When a robot's shoulder overruns, a hardened pin under its hollow aluminium arm hits a buffer. The arm's skin is too thin to hold that pin alone; design the piece inside the arm that does.

- Pin: 12 mm m6, 40 mm long, 72 mm from the shoulder axis, standing 13 mm out of the arm's underside.
- Arm: bottom skin 8 mm thick, with a 12.02 mm hole for the pin. The room above is 47 mm high and 102 mm wide.
- The piece goes in from the arm's open end with the pin already fitted.
- On the same floor, a clamp ring 67 mm across lies round the shoulder axis. It is fitted after this piece.
- Crash load: up to 20 kN sideways on the pin, about 7 mm below the arm.
- The pin must not work loose in years of vibration.
- 400 a year.

The 20 kN acts below the arm, so it bends the pin as well as shearing it. The pin needs a long grip in something harder than the skin. A block of C45, 20 mm high, adds 19 mm of grip to the skin's 8 mm.

The height also has to let it in. The pin stands 21 mm out of the block, and 21 + 20 = 41 mm passes through the 47 mm room.

The block is 25 mm along the arm and 46 mm across it, which keeps it clear of the clamp ring. Two M5 threads, 16 mm to either side of the pin, take countersunk screws from below, so nothing else stands out under the arm.

It is sawn from bright flat bar and needs only holes. The pin's hole is reamed to 11.98 mm for a press fit. An M5 set screw from the side bears on the pin, in case the fit loosens.

The part in FreeCAD (millimetres):

```python
"""Stop plate. The origin is on the pin's axis, where the block stands on the arm's bottom skin; x runs along the arm toward the shoulder axis."""

import FreeCAD as App
import Part
from FreeCAD import Vector

DOWEL_PRESS = 0.02


def both_sides(*spots):
    return [(x, side * y) for x, y in spots for side in (1, -1)]


STOP_PIN_D = 12
STOP_PLATE_L, STOP_PLATE_W, STOP_PLATE_H, STOP_PLATE_SCREWS = 46, 25, 20, both_sides((0, 16))  # holds the pin inside the arm
SET_SCREW_M = 5

plate = Part.makeBox(STOP_PLATE_W, STOP_PLATE_L, STOP_PLATE_H, Vector(-STOP_PLATE_W / 2, -STOP_PLATE_L / 2, 0))
plate = plate.cut(Part.makeCylinder((STOP_PIN_D - DOWEL_PRESS) / 2, STOP_PLATE_H))
for x, y in STOP_PLATE_SCREWS:
    plate = plate.cut(Part.makeCylinder(5 / 2, STOP_PLATE_H, Vector(x, y, 0)))
# a set screw locks the pin
plate = plate.cut(Part.makeCylinder(SET_SCREW_M / 2, STOP_PLATE_W / 2, Vector(0, 0, STOP_PLATE_H / 2), Vector(1, 0, 0)))

result = plate.removeSplitter()
Part.show(result)
```
